A keyboard tray hangs in front of and below a swivel block on a robot. This part connects them, and people rest their weight on the tray. Datum: the block's front face and the lower pair of screws.

- Block: 35 mm wide, its lower edge 8 mm below the datum screws. M6 threads ±10 mm from the middle, at heights 0 and 40.
- A 3 mm plate for the screen is clamped in front by the same screws.
- Tray underside 59 mm below the datum, beginning 119 mm in front of the face. M4 studs with a 5.5 mm flange point down from it, ±38 mm from the middle, 149 and 226 mm in front of the face.
- Loads: 100 N down at a tray corner, 286 mm in front and 215 mm to the side, plus 20 N of tray and keyboard about 220 mm in front.
- Nothing may stay bent. 300 a year.

Bending just under the block decides this one. The corner load gives 29 N m there, and tray and keyboard about 4 more: 33 N m. The strip is 112 mm wide but the block backs only 35 mm of it, so I count on half the width. At 4 mm thick that is 33,000 / (56 × 4² / 6) = 221 MPa, which S355 carries. At 3 mm it would be about 390 MPa, and it would bend.

So it is one strip of 4 mm S355, laser cut with two folds. It drops 44 mm below the datum screws, slopes gently forward, and then runs level under the tray for 129 mm. Both folds have a 4 mm inside radius, equal to the thickness. The full width carries on under the tray, against the twist of a load at one corner.

A 44 mm wide tab at the top reaches the upper screws. The stud holes are 7 mm, so the studs' flanges drop in and the tray lies flat. The hanger is tumbled and powder coated.

The model, in CadQuery:

```python
"""Tray hanger. Front is -Y and up is +Z; the block's front face lies at y = -46, and the lower screws at z = 323."""

import cadquery as cq

CLEAR = {3: 3.4, 4: 4.5, 5: 5.5, 6: 6.6, 8: 9}
STUD_HOLE = 7
MONITOR_T = 42
MONITOR_Y = -95
POST_HALF, PLATE_T, HANGER_T = 56, 3, 4
PLATE_Y = MONITOR_Y + MONITOR_T
HANGER_Y = PLATE_Y + PLATE_T
POST_SCREWS = [(x, z) for x in (-10, 10) for z in (323, 363)]  # the upper two stand behind the monitor
UPSTAND_TOP = 372
HANGER_TAB_HALF = 22
HANGER_TOP, HANGER_KNEE, HANGER_END = 342, 279, -290
TRAY_Y = (-357, -165)
TRAY_Z = 266
TRAY_T = 2
TRAY_STUDS = [(x, y) for x in (-38, 38) for y in (-195, -272)]


def fold(corners, half, t, radius):
    """Folded sheet, bent about X. The corners follow the inside face, and the metal lies to their left."""
    points = [cq.Vector(*corner) for corner in corners]
    lefts = [cq.Vector(a.y - b.y, b.x - a.x).normalized() for a, b in zip(points, points[1:])]
    others = [
        point + (a + b) * (t / (1 + a.dot(b)))
        for point, a, b in zip(points, lefts[:1] + lefts, lefts + lefts[-1:])
    ]
    outline = [(p.x, p.y) for p in points + others[::-1]]
    sheet = cq.Workplane("YZ").polyline(outline).close().extrude(half, both=True)
    for inside, outside in zip(points[1:-1], others[1:-1]):
        for p, r in ((inside, radius), (outside, radius + t)):
            sheet = sheet.edges(cq.selectors.NearestToPointSelector((0, p.x, p.y))).fillet(r)
    return sheet


seat_z = TRAY_Z - TRAY_T
front = cq.Workplane("XZ", origin=(0, HANGER_Y, 0))
seat = cq.Workplane("XY", origin=(0, 0, seat_z))

tab_bottom = HANGER_TOP - 10
tab = (
    front.center(0, (tab_bottom + UPSTAND_TOP) / 2)
    .rect(2 * HANGER_TAB_HALF, UPSTAND_TOP - tab_bottom)
    .extrude(-HANGER_T)
    .edges("|Y")
    .fillet(5)
)

hanger = (
    fold(
        [(HANGER_Y, HANGER_TOP), (HANGER_Y, HANGER_KNEE), (TRAY_Y[1] + 4, seat_z), (HANGER_END, seat_z)],
        POST_HALF,
        HANGER_T,
        HANGER_T,
    )
    .union(tab)
    .copyWorkplane(front)
    .pushPoints(POST_SCREWS)
    .hole(CLEAR[6], HANGER_T)
    .copyWorkplane(seat)
    .pushPoints(TRAY_STUDS)
    .hole(STUD_HOLE, HANGER_T)
)

result = hanger
```
